- Moving contact of one pole in an 800 A breaker.
- Datum: its pivot, a 6 mm steel pin that must be fixed in the arm; z points away from the fixed contact.
- Contact tip: 20 x 24 mm, centred at x −58.5, bonded to a face at z −12.55.
- Spring: 16 mm across, pushes with about 344 N toward −x on a face at x 12, on an axis at z 13.5.
- Flexible braid: welded on a face at z −7.5, from x 8 to about 18.
- It sits in a moulded fork whose slot is 25.8 mm wide at its narrowest. The fork swings it nearly 30° to open; the arm itself rocks about 2° on its pin, until the top of its tail, near x 18, meets the fork. With the contacts shut, that face of the fork is at z −0.75.
- Contact force wanted: about 80 N.
- 12,000 a year.

Current enters at one end and leaves near the other, past a hole for the pin, so the arm needs a deep section there. It is copper, 25 mm thick to fill the fork and back the 24 mm tip. About 235 mm² remains beside the hole, or 3.4 A/mm².

The waist at the pivot is less than 16 mm high, narrower than the copper is thick, which is a poor case for blanking. Milling it all from bar would cut much copper to chips. At 12,000 a year a forging die is worthwhile. The arm is forged on its side, with 3° of draft and 3 mm radii in its outline. The edges round its two flanks lie at the bottom of the die's halves, where copper would not fill a sharp corner, so they have 1.5 mm radii. The milled seat of the tip is still 24.8 mm wide, enough for the 24 mm tip.

Only the working faces are milled, from 1.5 mm of stock: the tip's seat, the braid's seat and the heel for the spring. The pin's hole is reamed to 5.98 mm for a press fit. The heel puts the spring 13.5 mm from the pivot, so the tip gets 344 × 13.5 / 58.5 = 79 N.

The part in CadQuery (millimetres):

```python
"""Large contact arm. The 800 A arm, milled for its tip, its shunt and its spring."""

from math import acos, atan2, cos, degrees, dist, radians, sin, tan
import cadquery as cq

FORGING_STOCK, FORGING_R, FORGING_DRAFT = 1.5, 3, 3
FLANK_R = 1.5  # round both flanks, as copper would not fill a sharp corner at the bottom of the die
CROSSBAR = (4, 0)
LINK_PIVOT = (0, 32)
ARM_PIVOT = (-5, -4.5)
UPPER_LINK = 16
LOWER_LINK = 12
JOURNAL = 5.5
HEEL, ARM_BELLY, ARM_BACK, CONTACT_SPRING_Z = 3, -9.5, 1, 4.5
LINK_SWING = 20
KNEE_KINK = 6
TIGHT = 0.02


def polar(origin, length, angle):
    """The point at this distance from origin, leaning from upright toward the load end."""
    return origin[0] + length * sin(radians(angle)), origin[1] + length * cos(radians(angle))


def lean(origin, point):
    return degrees(atan2(point[0] - origin[0], point[1] - origin[1]))


def swung(point, origin, angle):
    return polar(origin, dist(origin, point), lean(origin, point) + angle)


def meet(a, reach_a, b, reach_b):
    """Where links from a and b meet, on the line side of the way from a to b."""
    span = dist(a, b)
    return polar(a, reach_a, lean(a, b) - degrees(acos((reach_a**2 + span**2 - reach_b**2) / (2 * reach_a * span))))


KNEE_ON = polar(LINK_PIVOT, -UPPER_LINK, LINK_SWING)
KNEE_OFF = polar(LINK_PIVOT, -UPPER_LINK, -LINK_SWING)
DRIVE_ON = polar(KNEE_ON, -LOWER_LINK, LINK_SWING + KNEE_KINK)
DRIVE_OFF = meet(CROSSBAR, dist(CROSSBAR, DRIVE_ON), KNEE_OFF, LOWER_LINK)
OPENING = int(100 * (lean(CROSSBAR, DRIVE_OFF) - lean(CROSSBAR, DRIVE_ON))) / 100

# The large breaker: X from line to load end with 0 at the handle, Z from its back
k, floor, axis = 1.5, 13, 51
pin, wipe = 6, 2.1
contact_spring = (16, 3, 21)
strap_t = 12.7
contact, tip, arm_t = -66, (20, 24, 3), 25
strap_top = floor + strap_t

ARM_R = 1
SHUNT_SEAT, HEEL_R = -4, 0.762


def scaled(origin, *points):
    return [((x - origin[0]) * k, (z - origin[1]) * k) for x, z in points]


def arm_side():
    """The corners of an arm, from its nose along the underside, up the heel and along the back.
    The tail ends where its edge is as low open as shut, so that the shunt hardly bends."""
    under = (strap_top + 2 * tip[2] - axis) / k
    nose, toe = (contact - tip[0] / 2 - ARM_R) / k, (contact + tip[0] / 2 + 2) / k
    near, far = (swung(swung((x, ARM_BELLY), ARM_PIVOT, -wipe), CROSSBAR, OPENING)[1] for x in (0, 1))
    tail, crest = (near - ARM_BELLY) / (near - far), CONTACT_SPRING_Z + contact_spring[0] / 2 / k
    stop = swung((tail, 0.5 - JOURNAL), ARM_PIVOT, wipe)[1]
    return scaled(ARM_PIVOT, (nose, under), (toe, under), (-16, ARM_BELLY), (tail, ARM_BELLY), (tail, stop), (HEEL, stop),
                  (HEEL, crest), (HEEL - 3, crest), (-5, ARM_BACK), (-18, ARM_BACK), (nose, under + 9))


def make_arm_forging():
    """With stock under the tip and the shunt, and behind the heel."""
    nose, toe, belly, tail, stop, _, crest, *back = arm_side()
    instep = (toe[0] + 1.5 * FORGING_R, toe[1] + 1.2 * FORGING_STOCK)
    under = [(x, z - FORGING_STOCK) for x, z in ((nose[0] - FORGING_STOCK, nose[1]), toe, instep, belly, (tail[0] + 0.4, tail[1]))]
    heel = [(stop[0] + 0.4, stop[1] + FORGING_R), (crest[0] + FORGING_STOCK, stop[1] + 3 * FORGING_R), (crest[0] + FORGING_STOCK, crest[1])]
    points = under + heel + back[:-1] + [(under[0][0], back[-1][1])]

    # Each half is lofted from the parting line to the drafted outline of its flank
    side = cq.Wire.makePolygon([cq.Vector(x, z, 0) for x, z in points], close=True)
    side = side.fillet2D(FORGING_R, side.Vertices())
    flank = side.offset2D(-arm_t / 2 * tan(radians(FORGING_DRAFT)), "intersection")[0]
    half = cq.Solid.makeLoft([side, flank.moved(cq.Location(cq.Vector(0, 0, arm_t / 2)))])
    half = cq.Workplane(obj=half).faces(">Z").edges().fillet(FLANK_R)
    return half.rotate((0, 0, 0), (1, 0, 0), 90).mirror("XZ", union=True)


nose, _, belly, _, _, (heel, stop), *_ = arm_side()
far = 150

arm = make_arm_forging()
for x, z in ((-far, nose[1]), (SHUNT_SEAT, belly[1])):
    arm = arm.cut(cq.Workplane("XY").box(far, far, far, centered=(False, True, False)).translate((x, 0, z - far)))

spring_seat = (
    cq.Workplane("XY")
    .box(far, 2 * arm_t, far, centered=(False, True, False))
    .edges("|Y")
    .fillet(HEEL_R)
    .translate((heel, 0, stop))
)
arm = arm.cut(spring_seat)
arm = arm.cut(cq.Workplane("XZ").circle((pin - TIGHT) / 2).extrude(arm_t, both=True))

result = arm
```
